Job: the base of a robot's mast, bolted down through a gap in the deck's rubber mat.

The mast is a welded steel tube, 150 x 45 mm outside with a 1.5 mm wall, and is welded on top of this part. A reinforcement round it brings the outline to 154 x 49 mm. With x along the mast's wide side and the mast's axis as datum, the beam below has M5 threads at x = ±26 and ±68, y = ±33. The mat leaves a gap of 161 x 81 mm.

A bundle of about ten cables comes up on the axis and must spread inside the mast without chafing.

The worst load is 100 N, level, from any side, 1.44 m above the flange: 144 N m. Feet and crates touch this area, so nothing should stick up round the screws. Yearly need: 300.

The flange must carry 144 N m into eight screws and lie smooth. It is a 160 x 80 mm plate of 6 mm S235, laser-cut, then drilled and countersunk, and powder-coated with the mast.

For a push across the narrow side, the plate tips about its edge, 73 mm from the far row. Those four screws then pull with 144 / 0.073 / 4, about 490 N each, which is modest for M5.

Thickness follows from the countersinks. A head 11.2 mm across sinks about 2.9 mm, so 6 mm leaves some 3 mm of steel under it. The heads end up flush. Each clears the reinforcement by nearly 3 mm, which leaves room for the weld.

The cable opening is 100 x 37 mm with 10 mm corners. It lies inside the tube's wall on all sides, so the tube stands on solid plate, and tumbling takes the sharpness off its rim.

CAD program (CadQuery, mm):

```python
"""Foot flange."""

import cadquery as cq

MAST_D = 45
FLANGE_W, FLANGE_D, FLANGE_T, FLANGE_SINK = 160, 80, 6, 11.2
FLANGE_SCREWS = [(x, y) for x in (-68, -26, 26, 68) for y in (-33, 33)]
FOOT_WAY = (100, MAST_D - 8, 10)
CLEAR = {3: 3.4, 4: 4.5, 5: 5.5, 6: 6.6, 8: 9}

way_w, way_d, way_r = FOOT_WAY
foot_way = (
    cq.Workplane("XY")
    .rect(way_w, way_d)
    .extrude(FLANGE_T)
    .edges("|Z")
    .fillet(way_r)
)

flange = (
    cq.Workplane("XY")
    .rect(FLANGE_W, FLANGE_D)
    .extrude(FLANGE_T)
    .edges("|Z")
    .fillet(3)
    .cut(foot_way)
    .faces(">Z")
    .workplane(origin=(0, 0, FLANGE_T))
    .pushPoints(FLANGE_SCREWS)
    .cskHole(CLEAR[5], FLANGE_SINK, 90)
)

result = flange
```
